The bearings of a turbomolecular pump are fed from 35 mL of mineral oil held under its base plate. Design the vessel. Depths are from the base plate's sealing face; angles are from the front.
- Sealing: an O-ring in the base plate's face groove, 55 to 61 mm in diameter.
- A clamp ring holds the vessel up; it has a 58 mm bore and a recess 66.4 mm across and 3 mm deep. Its edges have 0.4 mm chamfers.
- A base plate nose, 40 mm across, reaches 14 mm down.
- Oil pickup on the axis: a cone turning at 51,000 rpm, 14 mm across at 16 mm depth and 5 mm at its tip, 33 mm down. The tip must stay in oil.
- Oil-change tube: 3 mm across, 22 mm off the axis at 165°, ending 38.5 mm down.
- The user reads the oil level from outside.
- Vacuum inside, atmosphere outside, up to 80 °C.
- The bench is 53 mm down.
- 600 a year; only small tooling is justified.

The oil must be seen through a wall that holds vacuum at 80 °C. PSU is clear and still stiff at that heat, and a small injection mould forms the bowl, rim and ribs in one shot.

The bowl is 40 mm deep and 50 mm across at its floor. There 35 mL over about 18.5 cm² stands 19 mm deep, so the pickup's tip, 7 mm above the floor, is 12 mm under. The end of the oil-change tube is 1.5 mm off the floor.

Atmosphere loads the 3 mm floor to 0.75 × 0.1 × 25² / 3² = 5.2 MPa. Corner radii of 4 mm inside and 7 mm outside keep the wall even round the bend.

The spinning pickup would whirl the oil away from its own mouth. Four ribs, 20 mm high, stop that and stay over 3 mm clear of the cone. The tube stands between two of them.

The 66 mm rim covers the O-ring groove with 2.5 mm to spare. Walls and ribs have 1° of draft.

The fillet under the rim is only 0.5 mm. On one of 1 mm the edge of the clamp ring's bore would ride, by 0.03 mm when centred and 0.1 mm when 0.2 mm aside, and so press on the rim's root. The 0.5 mm fillet ends 0.06 mm short of that edge even with the ring aside.

The part in build123d (millimetres):

```python
"""Oil sump, built upside down: its mouth is on z = 0, at the base plate's sealing face, and z counts the depth below it."""

from math import radians, tan
from build123d import *

EDGE = 0.4
SUMP_BORE = 50
SUMP_DEPTH = 40
SUMP_WALL = 3
SUMP_RIM = 66
RIBS, RIB_T, RIB_H, RIB_W = 4, 2, 20, 17  # keep the oil from whirling off the pickup
CAP_STEP = 0.3
CUT = Mode.SUBTRACT


def taper(*corners, mode=Mode.ADD):
    """A polygon of a half section, from (diameter, height) corners, anticlockwise."""
    Polygon(*[(d / 2, z) for d, z in corners], align=None, mode=mode)


def corner(half, d, z):
    return half.vertices().sort_by_distance((d / 2, z))[0]


def cup(bore, depth, thick, rim, draft, collar=0, dish=0, bead=None, radius=EDGE):
    """A moulded cup with its mouth on z = 0. It is a little thicker up to the collar's height, and its end is sunk over the dish.
    The bead (height, how proud) runs round the inside."""
    grow = 2 * tan(radians(draft))
    mouth, top = bore + grow * depth, depth + thick
    drafted = lambda d, height, mode=Mode.ADD: taper((0, 0), (d, 0), (d - grow * height, height), (0, height), mode=mode)
    with BuildPart() as piece:
        with BuildSketch(Plane.XZ) as half:
            drafted(mouth + 2 * thick, top)
            fillet(corner(half, rim, top), radius + thick)
            if collar:
                drafted(mouth + 2 * (thick + CAP_STEP), collar)
                fillet(corner(half, bore, collar), thick / 4)
            if dish:
                taper((0, top - CAP_STEP), (dish - thick, top - CAP_STEP), (dish, top), (0, top), mode=CUT)
            drafted(rim, thick)
            drafted(mouth, depth, CUT)
            fillet(corner(half, bore, depth), radius)
            fillet(corner(half, mouth + 2 * thick, thick), thick / 6)  # small, to clear the edge of the clamp ring's bore
            if bead:
                z, proud = bead
                with Locations(((mouth - grow * z + thick) / 2 - proud, z)):
                    Circle(thick / 2)
        revolve(axis=Axis.Z)
    return piece.part


bowl = cup(SUMP_BORE, SUMP_DEPTH, SUMP_WALL, SUMP_RIM, draft=1, radius=4)
with BuildPart() as sump:
    add(bowl)
    with BuildSketch(Plane.XY.offset(SUMP_DEPTH)), PolarLocations((SUMP_BORE - RIB_W) / 2 + 1, RIBS, 45):
        Rectangle(RIB_W, RIB_T)
    extrude(amount=-RIB_H, taper=1)

result = sump.part
```
